- Drives one half of a pool robot's scrubbing roller. Positions run outward from the robot's middle, mm.
- Inner bearing: bore 6.15, from 0 to 5.5.
- Roller: hub with an 8 mm D-bore at 62.3 to 77.3, pushed on from the inner end; plain 8.2 bores at 5.8 and 133.8.
- Outer bearing: plain bush, bore 8.2, from 141 to 159.
- Pinion: 8.1 D-bore at 159.3 to 176, flat 3 above the axis; its teeth are centred at 171.5.
- The shaft must be held both ways by clips against bush and pinion (DIN 6799, size 6).
- Peak torque 0.87 N m, with 71 N at the teeth, for about a second before the drive backs off; at most half of that in steady running; 194 rpm, reversing.
- Chlorinated and salt water.
- 60,000 a year.

Salt and chlorine call for 316 stainless steel. The shaft is turned from bar and ground to 8 mm, 178.7 mm long, and its flats are milled.

The inner end steps down to a 5.9 mm journal for the small bearing. Two flats, 3 mm above the axis, carry the torque. One runs from the inner end to 77.3 mm, where its end stops the roller's hub. The other lies under the pinion. Between them the shaft stays round for the bush.

Clip grooves of 6 mm lie just inside the bush and just outside the pinion. The inner one is the weakest section. The tooth force acts 21.5 mm beyond the middle of the bush, so 71 N gives 1.5 N m there and 1.4 N m at the groove. Together with the torque, that is about 76 MPa on a 6 mm core, against a yield of over 200 MPa. That is the brief peak. In steady running the bending is at most half, 34 MPa, but it reverses with every turn, and the groove's sharp corners raise it up to threefold, to about 100 MPa. In air 316 bears some 200 MPa of that without end; salt water lowers this, so the groove is the place to watch for cracks in a life test. Both ends are chamfered to enter their bores.

CAD program (build123d, mm):

```python
"""Roller shaft."""

import math
from build123d import *

DRAFT = 1.0
SHAFT_D, SHAFT_FLAT = 8, 3  # the shaft's diameter; the flat's height above the axis
CLIP_GROOVE = 6
CLIP_SLOT = 0.8
PINION_END = 176
BUSH_L = 16
BUSH_FLANGE = 2
JOURNAL_D, JOURNAL_L, JOURNAL_PLAY = 6, 5.5, 0.1
CORE_X = 5.8
CORE_L = 128
CORE_HUB = 15
BAY_X = 141


def tan(degrees):
    return math.tan(math.radians(degrees))


def outline(corners, grow=0.0):
    """A closed outline through corners (u, v) or (u, v, radius), moved outward by grow."""
    p = [Vector(*c[:2]) for c in corners]
    hand = math.copysign(1, sum(a.X * b.Y - a.Y * b.X for a, b in zip(p, p[1:] + p[:1])))
    ends = []
    for k, c in enumerate(corners):
        a, b = (p[k] - p[k - 1]).normalized(), (p[(k + 1) % len(p)] - p[k]).normalized()
        out = (Vector(a.Y, -a.X) + Vector(b.Y, -b.X)) * (hand / (1 + a.dot(b)))
        tip, turn = p[k] + out * grow, math.atan2(a.cross(b).Z, a.dot(b))
        if len(c) > 2 and c[2]:
            r = max(c[2] + grow * math.copysign(1, turn * hand), 0.2)
            leg = r * math.tan(abs(turn) / 2)
            ends.append((tip - a * leg, tip + (b - a).normalized() * r * (1 / math.cos(turn / 2) - 1), tip + b * leg))
        else:
            ends.append((tip,))
    edges = []
    for here, there in zip(ends, ends[1:] + ends[:1]):
        if len(here) > 1:
            edges.append(Edge.make_three_point_arc(*here))
        if (there[0] - here[-1]).length > 1e-4:
            edges.append(Edge.make_line(here[-1], there[0]))
    return Wire(edges)


def oblong(u0, u1, v0, v1, r=0):
    return [(u0, v0, r), (u1, v0, r), (u1, v1, r), (u0, v1, r)]


def prism(corners, a, b, plane=Plane.XY, draft=0.0, grow=0.0):
    """The outline pulled from a to b along the plane's normal, narrowing by the draft."""
    foot = plane.offset(a) * outline(corners, grow)
    if not draft:
        return Solid.extrude(Face(foot), plane.z_dir * (b - a))
    return Solid.make_loft([foot, plane.offset(b) * outline(corners, grow - abs(b - a) * tan(draft))], ruled=True)


def brick(x0, x1, y0, y1, z0, z1, draft=0.0, r=0):
    return prism(oblong(x0, x1, y0, y1, r), z0, z1, draft=draft)


def turned(profile):
    """A profile (r, z) revolved about z."""
    return Solid.revolve(Face(Plane.XZ * outline(profile)), 360, Axis.Z)


def channel(inner, outer, mouth, floor, draft=DRAFT):
    """A ring-shaped core-out between two radii."""
    lean = abs(floor - mouth) * tan(draft)
    return turned([(inner, mouth), (outer, mouth), (outer - lean, floor), (inner + lean, floor)])


ROLLER_BUSH_X = BAY_X
ROLLER_PINION_X = ROLLER_BUSH_X + BUSH_L + BUSH_FLANGE + 0.3
SHAFT_TO = PINION_END + 3.2
SHAFT_CHAMFER = 0.5
ROLLER_GROOVES = (ROLLER_BUSH_X - 0.3 - CLIP_SLOT, PINION_END)
ROLLER_FROM = 0.5
ROLLER_FLATS = [(ROLLER_FROM, CORE_X + (CORE_L + CORE_HUB) / 2), (ROLLER_PINION_X, SHAFT_TO)]
ROLLER_SHAFT = (ROLLER_FROM, SHAFT_TO, (JOURNAL_L, 0), ROLLER_GROOVES, ROLLER_FLATS)


def shaft_end(journal=0.0):
    """A shaft's end as (r, distance from the end): a chamfer, or a journal of that length."""
    r, small = SHAFT_D / 2, (JOURNAL_D - JOURNAL_PLAY) / 2
    if not journal:
        return [(r - SHAFT_CHAMFER, 0), (r, SHAFT_CHAMFER)]
    return [(small - SHAFT_CHAMFER, 0), (small, SHAFT_CHAMFER), (small, journal), (r, journal + r - small)]


def shaft(start, end, journals, grooves, flats):
    """A shaft from its inner end; it lies from x = start to end in the robot."""
    length = end - start
    with BuildPart() as part:
        add(turned([(0, 0), *shaft_end(journals[0]), *((r, length - z) for r, z in shaft_end(journals[1])[::-1]), (0, length)]))
        add([channel(CLIP_GROOVE / 2, SHAFT_D, x - start, x - start + CLIP_SLOT, 0) for x in grooves], mode=Mode.SUBTRACT)
        add([brick(SHAFT_FLAT, 9, -9, 9, a - start, b - start) for a, b in flats], mode=Mode.SUBTRACT)
    return part.part


result = shaft(*ROLLER_SHAFT)
```
